A plug-in card needs a corner piece that ties its circuit board to its front panel, at the top and again, turned over, at the bottom: 1,200 a year. Measured from the board's 2.7 mm fixing hole, the panel's back is 6.07 mm forward, the board's front edge 3.57 mm forward, and the panel's M2.5 screw 6.3 mm outward. The panel is 2.5 mm thick and has a window 8.3 mm wide and 5.8 mm high, centred 12.35 mm outward; screw and window both lie 4 mm from the board's face. Behind the panel, keep within 11.5 mm outward, where the rack's rail begins, and within 10 mm of the panel's back, where the guides end. Plugging and pulling put 54 N on it along the board, on a line 15.4 mm from the board's face, and both M2.5 screws must survive repeated removal in room air.

Two screws at right angles and 1,200 pieces a year suit a moulding, here in flame-retardant nylon with 30% glass. The body is 8 wide, centred on the panel's screw, and alike on both sides, so turning it over makes the lower piece from the same mould. The mould parts at mid width, with 0.5° of draft each way.

A key of 8 x 5.5 fills the panel's window with 0.15 play and ends flush, so the holder can't turn on its single panel screw. Behind the panel the block stops at 11.3, clear of the rail.

Both screws run in brass inserts, in 3.5 holes, because threads in nylon would wear. The offset load pries about the lug's rear edge, 3.4 from the board screw: 54 × 15.4 / 3.4 = 245 N. Over a 4 long insert that is 5.6 MPa. A pocket 2.6 deep in the front face leaves walls of about 1.7 to 2.1, and one slide cores it together with the panel screw's hole.

The model, in FreeCAD:

```python
"""Holder. Alike on both sides, so that one moulding serves above and below. Its key lies flush in the panel, clear of the rack's rail.
x runs forward from the panel's back, y outward from the board's fixing hole, z across from mid width."""

import math

import FreeCAD as App
import Part
from FreeCAD import Vector

BOARD_L = 160
FIXING_X = BOARD_L - 3.57
PANEL_T = 2.5
PANEL_X = BOARD_L + 2.5
HOLDER_W, LUG_L, LUG_H, BLOCK_L, BLOCK_TOP, HOLDER_SCREW_Y = 8, 9.5, 7.6, 6, 11.3, 6.3
KEY_FROM = 9.6
KEY_TO = 15.1
INSERT_D = 3.5
DRAFT = 0.5
POCKET_Y, POCKET_W, POCKET_H, POCKET_DEPTH = 0.6, 4, 4.6, 2.6


def holder_pocket():
    # open towards +x, past the face of the holder
    pocket = Part.makeBox(POCKET_DEPTH + 1, POCKET_H, POCKET_W,
                          Vector(-POCKET_DEPTH, POCKET_Y - POCKET_H / 2, -POCKET_W / 2))
    return pocket.makeFillet(0.8, [e for e in pocket.Edges if e.BoundBox.XLength > 1])


def side(z):
    """Outline of the holder at height z, drawn in by the draft."""
    d = abs(z) * math.tan(math.radians(DRAFT))
    # x, y, corner radius
    corners = [
        (-d, -LUG_H / 2 + d, 0),
        (-d, KEY_FROM + d, 0),
        (PANEL_T - d, KEY_FROM + d, 0),
        (PANEL_T - d, KEY_TO - d, 0),
        (d, KEY_TO - d, 0),
        (d, BLOCK_TOP - d, 0),
        (-BLOCK_L + d, BLOCK_TOP - d, 0.8 - d),
        (-BLOCK_L + d, LUG_H / 2 - d, 0.8 + d),
        (-LUG_L + d, LUG_H / 2 - d, 0.8 - d),
        (-LUG_L + d, -LUG_H / 2 + d, 0.8 - d),
    ]
    points = [Vector(x, y, z) for x, y, r in corners]
    edges = []
    last = points[0]
    for i in range(1, len(points)):
        p, r = points[i], corners[i][2]
        if r == 0:
            edges.append(Part.LineSegment(last, p).toShape())
            last = p
            continue
        back = (points[i - 1] - p).normalize()
        ahead = (points[(i + 1) % len(points)] - p).normalize()
        start, end = p + back * r, p + ahead * r
        middle = p + (back + ahead) * (r * (1 - math.sqrt(0.5)))
        edges.append(Part.LineSegment(last, start).toShape())
        edges.append(Part.Arc(start, middle, end).toShape())
        last = end
    edges.append(Part.LineSegment(last, points[0]).toShape())
    return Part.Wire(edges)


holder = Part.makeLoft([side(-HOLDER_W / 2), side(0), side(HOLDER_W / 2)], True, True)
fixing_hole = Part.makeCylinder(INSERT_D / 2, HOLDER_W + 2, Vector(FIXING_X - PANEL_X, 0, -HOLDER_W / 2 - 1))
screw_hole = Part.makeCylinder(INSERT_D / 2, LUG_L + PANEL_T, Vector(-LUG_L, HOLDER_SCREW_Y, 0), Vector(1, 0, 0))
holder = holder.cut(fixing_hole).cut(screw_hole).cut(holder_pocket())

result = holder
Part.show(result)
```
